Two LC plugs must become one, released by a thumb and drawn out together. Take the front of the plugs' necks and the plane of their axes as datum. The necks are 3.8 mm square with 0.4 mm corners, 6.0 mm long, 6.25 mm apart. Lugs 0.4 mm high stand above and below over their last 0.8 mm. Each plug has a latch lever, 2.3 mm wide, whose top is about 6.1 mm up, 2 mm in front of the datum; it must go down about 3 mm there and pushes back with some 2.4 N. Behind that spot the lever ends in a knob, 7.0 mm up and 0.9 to 1.7 mm in front of the datum. Thumb force stays under 15 N, and width under 13.5 mm because of neighbouring ports. The part goes on after the cords are finished and can come off to swap the plugs. UL 94 V-0, 200,000 a year.

Snap hooks and a bending trigger in one piece call for a springy moulding: PA6 V0, drawn along the plugs with two side slides.

Two bays, 3.96 mm square, are open underneath and snap over the necks. Hooks 0.45 mm deep with 30° slopes hold them and still let a thumb push a plug out. A 0.9 mm slit between the bays lets the inner hooks give. Recesses at the back take the lugs, which carry the pull. With side walls that the draft leaves 0.74 mm thick, the clip is 12.2 mm wide over its lips.

The trigger is a leaf 8.5 mm wide, rooted at the back and curving forward over both levers. It is 0.6 mm thick at root and tip and 0.45 mm between, to even out the strain. Its nose waits about 0.3 mm above the levers. A 1.0 mm fin, joined at the tip only so the whole leaf bends, lands on the roof to end the stroke. Thumb force and strain are to be tested.

The model, in FreeCAD:

```python
"""Duplex clip."""

import FreeCAD as App
import Part
from FreeCAD import Vector
from math import degrees, radians, tan

DRAFT = 0.6
LC_CORNER = 0.4
LC_PITCH = 6.25
CLIP_L, CLIP_WALL, CLIP_TOP, CLIP_BOTTOM, CLIP_LIP = 6.0, 0.8, 3.0, -2.6, (0.2, 2.0, 1.0)
TRIGGER_W = 8.5
FIN_W = 1.0
GRIP_RIBS = 5
TRIGGER_BACK = [(CLIP_L, CLIP_TOP), (5.6, 7.7), (-2.1, 8.0)]
TRIGGER_LEAF = (0.6, 0.45, 0.45, 0.45, 0.6)  # thickness at even steps from root to tip, for an even strain
TRIGGER_NOSE = [(-2.5, 6.45), (-2.0, 6.45), (-1.8, 7.5)]  # presses the levers in front of their knobs, which shortens the stroke
TRIGGER_FIN = [(-2.0, 7.6), (0.4, 4.85), (3.7, 4.4), (3.8, 4.8), (2.6, 5.9), (0.4, 6.8, 0.2), (0.4, 7.6)]  # fast at the tip only, so that the whole leaf bends
SNAP_PLAY = 0.15
NECK_SIDE, HOOK, HOOK_SLOPE, CLIP_PLAY, CLIP_SLIT, LUG_H, LUG_L = 3.8, 0.45, 30, 0.08, 0.9, 0.4, 0.8
CLIP_W = LC_PITCH + NECK_SIDE + 2 * (CLIP_PLAY + CLIP_WALL)


def taper(length):
    """What the draft takes off a diameter or a width over a length."""
    return 2 * length * tan(radians(DRAFT))


def drafted(corners, length):
    """Extrudes a counterclockwise outline of (x, y, radius) corners up from z = 0, widening with the draft."""
    up = Vector(0, 0, 1)
    growth = taper(length) / 2
    points = [Vector(x, y, 0) for x, y, radius in corners]
    normals = [
        (end - start).cross(up).normalize()
        for start, end in zip(points, points[1:] + points[:1])
    ]
    faces, bottom, top, seams = [], [], [], []
    for n, point in enumerate(points):
        radius = corners[n][2]
        before, after = normals[n - 1], normals[n]
        miter = (before + after) * (1 / (1 + before.dot(after)))
        if before.cross(after).z > 0:
            # an outer corner widens into a cone
            centre = point - miter * radius
            middle = (before + after).normalize()
            low = [centre + way * radius for way in (before, middle, after)]
            high = [centre + way * (radius + growth) + up * length for way in (before, middle, after)]
            side = Part.makeLine(low[0], high[0])
            faces.append(side.revolve(centre, up, degrees(before.getAngle(after))))
            top.append(Part.Arc(*high).toShape())
            if radius:
                bottom.append(Part.Arc(*low).toShape())
            seams += [(low[0], high[0]), (low[2], high[2])]
        else:
            seams += [(point, point + miter * growth + up * length)] * 2
    for (low1, high1), (low2, high2) in zip(seams[1::2], seams[2::2] + seams[:1]):
        faces.append(Part.Face(Part.makePolygon([low1, low2, high2, high1, low1])))
        bottom.append(Part.makeLine(low1, low2))
        top.append(Part.makeLine(high1, high2))
    for edges in (bottom, top):
        faces.append(Part.Face(Part.Wire(Part.sortEdges(edges)[0])))
    shell = Part.makeShell(faces)
    shell.sewShape()
    return Part.makeSolid(shell)


def round_edge(body, z, y, radius):
    """Fillets the crosswise edge at a point of the side view."""
    point = Vector(0, y, z)
    edge = min(body.Edges, key=lambda e: e.CenterOfMass.distanceToPoint(point))
    return body.makeFillet(radius, [edge])


def across(view, width):
    """Extrudes a side view to both sides of the middle plane."""
    points = [Vector(-width / 2, corner[1], corner[0]) for corner in view]
    body = Part.Face(Part.makePolygon(points + points[:1])).extrude(Vector(width, 0, 0))
    for z, y, radius in [corner for corner in view if corner[2:]]:
        body = round_edge(body, z, y, radius)
    return body


def clip_bays():
    # two bays, open underneath between sloped hooks that let a thumb push a plug out, and a slit that lets the inner hooks give
    half = NECK_SIDE / 2 + CLIP_PLAY
    start = (LC_CORNER + CLIP_PLAY) * (1 - tan(radians(45 - HOOK_SLOPE / 2))) - half
    tip = start - HOOK * tan(radians(HOOK_SLOPE))
    bottom = CLIP_BOTTOM - 0.2
    hook = [
        (half, half, LC_CORNER),
        (half, start, 0),
        (half - HOOK, tip, 0),
        (half - HOOK, tip - 0.1, 0),
        (half, bottom, 0),
    ]
    bay = drafted([*hook[::-1], *[(-x, y, radius) for x, y, radius in hook]], CLIP_L)
    slit = drafted(
        [
            (-CLIP_SLIT / 2, bottom, 0),
            (CLIP_SLIT / 2, bottom, 0),
            (CLIP_SLIT / 2, half, LC_CORNER),
            (-CLIP_SLIT / 2, half, LC_CORNER),
        ],
        CLIP_L,
    )
    lug_w = 2 * half + taper(CLIP_L)
    lug = Part.makeBox(  # room for the lugs
        lug_w,
        half + LUG_H - bottom,
        LUG_L + SNAP_PLAY,
        Vector(-lug_w / 2, bottom, CLIP_L - LUG_L - SNAP_PLAY),
    )
    bay = bay.fuse(lug)
    sides = [bay.translated(Vector(x, 0, 0)) for x in (-LC_PITCH / 2, LC_PITCH / 2)]
    return slit.multiFuse(sides)


def clip_trigger():
    # trigger: a curved leaf with a nose and thumb ribs, and a fin that lands on the clip as the latches come down
    curve = Part.BezierCurve()
    curve.setPoles([Vector(0, y, z) for z, y in TRIGGER_BACK])
    ridge = curve.toShape()

    def along(t):
        return curve.parameterAtDistance(t * ridge.Length, 0)

    steps = [(along(n / (len(TRIGGER_LEAF) - 1)), thick) for n, thick in enumerate(TRIGGER_LEAF)]
    under = [
        ridge.valueAt(u) + Vector(-1, 0, 0).cross(ridge.tangentAt(u)) * thick
        for u, thick in steps
    ]
    root = under[0]
    spline = Part.BSplineCurve()
    spline.interpolate(under)
    back = [Vector(0, y, z) for z, y in TRIGGER_BACK]
    foot = [back[0], Vector(0, CLIP_TOP - 0.5, CLIP_L - 0.5), Vector(0, root.y, root.z - 0.6), root]
    outline = [spline.toShape(), Part.makeLine(under[-1], back[-1]), ridge]
    outline += [Part.makeLine(a, b) for a, b in zip(foot, foot[1:])]
    leaf = Part.Face(Part.Wire(outline))
    leaf.translate(Vector(-TRIGGER_W, 0, 0))
    leaf = round_edge(leaf.extrude(Vector(2 * TRIGGER_W, 0, 0)), root.z, root.y, 0.4)
    nose = across([TRIGGER_BACK[-1], *TRIGGER_NOSE], 2 * TRIGGER_W)
    grips = [ridge.valueAt(along(0.95 - 0.075 * n)) for n in range(GRIP_RIBS)]
    ribs = [
        Part.makeCylinder(0.2, 2 * TRIGGER_W, Vector(-TRIGGER_W, grip.y - 0.1, grip.z), Vector(1, 0, 0))
        for grip in grips
    ]
    wide = TRIGGER_W / 2
    narrow = wide - taper(2 * CLIP_L) / 2
    sides = Part.Face(
        Part.makePolygon(
            [
                Vector(-narrow, -10, -CLIP_L),
                Vector(narrow, -10, -CLIP_L),
                Vector(wide, -10, CLIP_L),
                Vector(-wide, -10, CLIP_L),
                Vector(-narrow, -10, -CLIP_L),
            ]
        )
    ).extrude(Vector(0, 20, 0))
    return leaf.multiFuse([nose, *ribs]).common(sides).fuse(across(TRIGGER_FIN, FIN_W))


inset = taper(CLIP_L) / 2
clip = drafted(
    [
        (x, y, LC_CORNER - inset)
        for x, y in [
            (inset - CLIP_W / 2, CLIP_BOTTOM + inset),
            (CLIP_W / 2 - inset, CLIP_BOTTOM + inset),
            (CLIP_W / 2 - inset, CLIP_TOP - inset),
            (inset - CLIP_W / 2, CLIP_TOP - inset),
        ]
    ],
    CLIP_L,
)
clip = clip.makeChamfer(0.2, [edge for edge in clip.Edges if edge.BoundBox.ZMax < 0.01])
lip = Part.makeBox(
    CLIP_W + 2 * CLIP_LIP[0],
    CLIP_LIP[1],
    CLIP_LIP[2],
    Vector(-CLIP_W / 2 - CLIP_LIP[0], CLIP_BOTTOM + LC_CORNER / 2, CLIP_L - CLIP_LIP[2]),
)

result = clip.fuse(lip).cut(clip_bays()).fuse(clip_trigger()).removeSplitter()
Part.show(result)
```
